- Carries a motor's rotor and, outside the seals, a pump impeller in sandy salt water.
- Stations in mm along the axis:
  - ball bearings, bore 8, at 17 to 24 (floating) and 140 to 147 (takes thrust both ways)
  - rotor, bore 10, from 48 to 98, fitted from the aft end
  - two lip seals for an 8 mm shaft, 150 to 164, also fitted from aft
  - impeller hub, bore 8.1, 165 to 202, driven by a 3 mm cross pin at 168
  - a retaining collar, 202 to 211, held by two opposed M4 set screws at 206.5; it must not slide off astern
- 5,500 rpm; 1.25 N m rated, 2.5 peak; about 100 N of thrust.
- 2,000 a year.

Salt water reaches the aft end, so the whole shaft is 316 stainless, turned from 12 mm bar. The full 12 mm is left only ahead of the rotor, as its shoulder.

A short knurl, 10.03 mm across, grips the rotor's bore; the rest of that seat is slightly under size to take adhesive. Behind it the shaft drops to 9.6 mm, so the rotor slides on freely, and ends in a shoulder at 140. With a circlip at 147 this holds the thrust bearing both ways.

316 is soft and sand collects under seal lips, so the aft journal is ground and hard-chromed. The pin hole is countersunk to 4 mm, which blunts its edges for the seals that pass it. That hole is the weakest section under torque: about 40 MPa at 2.5 N m, before stress concentration. A groove 7 mm across and 4.4 mm wide near the end gives the collar something positive to lock into. Its edges are sharp, so the seals go on over a thin fitting sleeve that covers both groove and pin hole.

The part in build123d (millimetres):

```python
"""Shaft."""

import math
from build123d import *

STACK_S = 48
STACK_L = 50
ROTOR_BORE = 10
SHAFT_D = 8
BEARING_W = 7
FRONT_BEARING_S, AFT_BEARING_S = 17, 140
SHAFT_CLIP = (7.6, 0.9, 0.8)
CLIP_S = AFT_BEARING_S + BEARING_W
SHAFT_BAR, SHAFT_NECK, SHAFT_S, KNURL_L = 12, 9.6, 212, 10
TIGHT, PRESS, SLIP = 0.005, 0.03, 0.03  # the shaft is over size under the bearings (k5) and at the rotor's knurl, and under size between
CHROME = 0.025  # hard chrome on the aft journal, for the seals' lips
PIN_D = 3
PIN_S = 168
PIN_SINK = 4
RETAINER_S = 202
RETAINER_L = 9
NECK_D = 7
NECK_W = 4.4
BREAK = 0.5


def at_angle(r, degrees, z=0):
    return Vector(r * math.cos(math.radians(degrees)), r * math.sin(math.radians(degrees)), z)


def radial(r, degrees, z):
    """A place on a cylinder, with z pointing outward."""
    return Location(at_angle(r, degrees, z), (0, 0, degrees)) * Rot(0, 90, 0)


def profile(*points):
    """A closed outline of (radius, z) points, to be revolved about z; a third number rounds that corner."""
    with BuildSketch(Plane.XZ, mode=Mode.PRIVATE) as outline:
        Polygon(*[point[:2] for point in points], align=None)
        for r, z, radius in (point for point in points if len(point) == 3):
            fillet(outline.vertices().sort_by_distance((r, z))[0], radius)
    return outline.sketch


NECK_S = RETAINER_S + (RETAINER_L - NECK_W) / 2
TIGHT_R, JOURNAL_R, KNURL_R, BOND_R = (SHAFT_D + TIGHT) / 2, (SHAFT_D - SLIP / 3) / 2 - CHROME, (ROTOR_BORE + PRESS) / 2, (ROTOR_BORE - SLIP) / 2
SHAFT_FRONT = [(TIGHT_R - BREAK, FRONT_BEARING_S), (TIGHT_R, FRONT_BEARING_S + BREAK), (TIGHT_R, FRONT_BEARING_S + BEARING_W),
               (SHAFT_BAR / 2, FRONT_BEARING_S + BEARING_W)]
SHAFT_MIDDLE = [(SHAFT_NECK / 2, AFT_BEARING_S), (SHAFT_NECK / 2, STACK_S + STACK_L + 1), (BOND_R, STACK_S + STACK_L), (BOND_R, STACK_S + KNURL_L + 1),
                (KNURL_R, STACK_S + KNURL_L), (KNURL_R, STACK_S), (SHAFT_BAR / 2, STACK_S)]
SHAFT_AFT = [(JOURNAL_R - 0.7, SHAFT_S), (JOURNAL_R, SHAFT_S - 2), (JOURNAL_R, CLIP_S + SHAFT_CLIP[1]), (TIGHT_R, CLIP_S), (TIGHT_R, AFT_BEARING_S)]
SHAFT_GROOVES = [(NECK_D, NECK_S, NECK_W), (SHAFT_CLIP[0], CLIP_S, SHAFT_CLIP[1])]  # diameter, station, width: for the set screws and the circlip

with BuildPart() as shaft:
    revolve(profile((0, FRONT_BEARING_S), *SHAFT_FRONT, *SHAFT_MIDDLE[::-1], *SHAFT_AFT[::-1], (0, SHAFT_S)), Axis.Z)
    for d, s, width in SHAFT_GROOVES:
        revolve(profile((d / 2, s), (SHAFT_D, s), (SHAFT_D, s + width), (d / 2, s + width)), Axis.Z, mode=Mode.SUBTRACT)
    with Locations(*[radial(JOURNAL_R, angle, PIN_S) for angle in (0, 180)]):  # countersunk, so that its edges spare the seals
        CounterSinkHole(PIN_D / 2, PIN_SINK / 2, SHAFT_D, 90)

result = shaft.part
```
